Plug-in power supplies slide into bays under a server's motherboard deck. This is the bay side that the supply's latch engages. Datum: x from the supply's middle, y back from the server's front, z up from its underside, in mm.

1. The supply is 73.5 wide and 40 high, stands on the floor at z 1 and ends at y 615 inside and 800 outside.
2. Its contact card sticks out 7.5 further in, across x ±31.8, at z 10.6. The socket for it fills x ±35, z 7 to 16, up to y 614.
3. A supply pushed in upside down must be stopped before its card touches anything live.
4. The latch's barb stands 1.5 out of the supply's side, z 16 to 28, with its flat face at y 793.
5. The deck's underside is at z 41.5. Floor and deck are 1 mm steel and may be pierced; the deck is lowered on last.
6. Feet and rivets of the rear panel fill y 787 onward, up to z 5.
7. It helps to earth the supply's case. 6,000 a year.

Since the deck comes down last, it can trap the wall. Two tabs, each 10 mm long, stand in floor slots and two more pass up through the deck, with tapered tips that find their slots. No screw is needed where no driver reaches.

The wall is 1 mm galvanised steel. It stands 0.25 mm off the supply's side, so it earths the case only where the two happen to touch. A window takes the latch's barb, with 0.7 mm of play behind its flat face.

At the inner end two prongs are bent 10 mm into the bay. The upper one, z 24 to 39, is the key. The right way up, the card passes well below it. Upside down, the card would lie at z 31.4 and strikes the key while the supply is still 7 mm short of its seat. The lower prong is a foot on the floor.

A notch clears the rear panel's feet. At 6,000 a year it is made in a progressive die.

The model, in FreeCAD:

```python
"""Supply wall. Side of a supply's bay.

Here x runs from the middle of the wall's sheet, which stands 37.5 to the right of
the supply's middle; y and z are the brief's.
"""

import FreeCAD as App
import Part
from FreeCAD import Vector

T, R = 1.0, 1.0
DEPTH = 800
DECK_Z = 41.5
LATCH_Z = (15, 27)
LATCH_RAMP = (-16, -7)
LATCH_PLAY = 0.7
SUPPLY_WALL_Y = (614, 797)
SUPPLY_TABS = (665, 775)
TAB_L = 10
SUPPLY_PRONGS = [(T, 4.5), (24, 39)]  # a foot, and the key


def patch(us, vs):
    """A rectangle of the wall's sheet, from its spans in y and z."""
    return Part.makeBox(T, us[1] - us[0], vs[1] - vs[0], Vector(-T / 2, us[0], vs[0]))


front, top = SUPPLY_WALL_Y[0], DECK_Z + T

wall = patch((front + 3, SUPPLY_WALL_Y[1]), (T, DECK_Z))
for a, b in ((y - TAB_L / 2, y + TAB_L / 2) for y in SUPPLY_TABS):
    outline = [(a, 0), (b, 0), (b, top), (b - 2, top + 1.5), (a + 2, top + 1.5), (a, top), (a, 0)]
    tab = Part.Face(Part.makePolygon([Vector(-T / 2, y, z) for y, z in outline]))
    wall = wall.fuse(tab.extrude(Vector(T, 0, 0)))

wall = wall.cut(patch((DEPTH - 16, DEPTH), (0, 5.5)))
wall = wall.cut(
    patch(
        (DEPTH + LATCH_RAMP[0] - 1, DEPTH + LATCH_RAMP[1] + LATCH_PLAY),
        (T + LATCH_Z[0] - 1, T + LATCH_Z[1] + 1.5),
    )
)

for z0, z1 in SUPPLY_PRONGS:
    # A bent strip, R inside the bend and R + T outside
    up = Vector(0, 0, 1)
    center = Vector(-T / 2 - R, front + T / 2 + R, z0)
    outer = Part.makeCircle(R + T, center, up, 270, 360)
    inner = Part.makeCircle(R, center, up, 270, 360)
    end = Part.makePolygon([
        Vector(T / 2, center.y, z0),
        Vector(T / 2, front + 4, z0),
        Vector(-T / 2, front + 4, z0),
        Vector(-T / 2, center.y, z0),
    ])
    arm = Part.makePolygon([
        Vector(center.x, front + T / 2, z0),
        Vector(-10.5, front + T / 2, z0),
        Vector(-10.5, front - T / 2, z0),
        Vector(center.x, front - T / 2, z0),
    ])
    profile = Part.Wire([outer] + end.Edges + [inner] + arm.Edges)
    prong = Part.Face(profile).extrude(Vector(0, 0, z1 - z0))
    wall = wall.fuse(prong)

result = wall.removeSplitter()
Part.show(result)
```
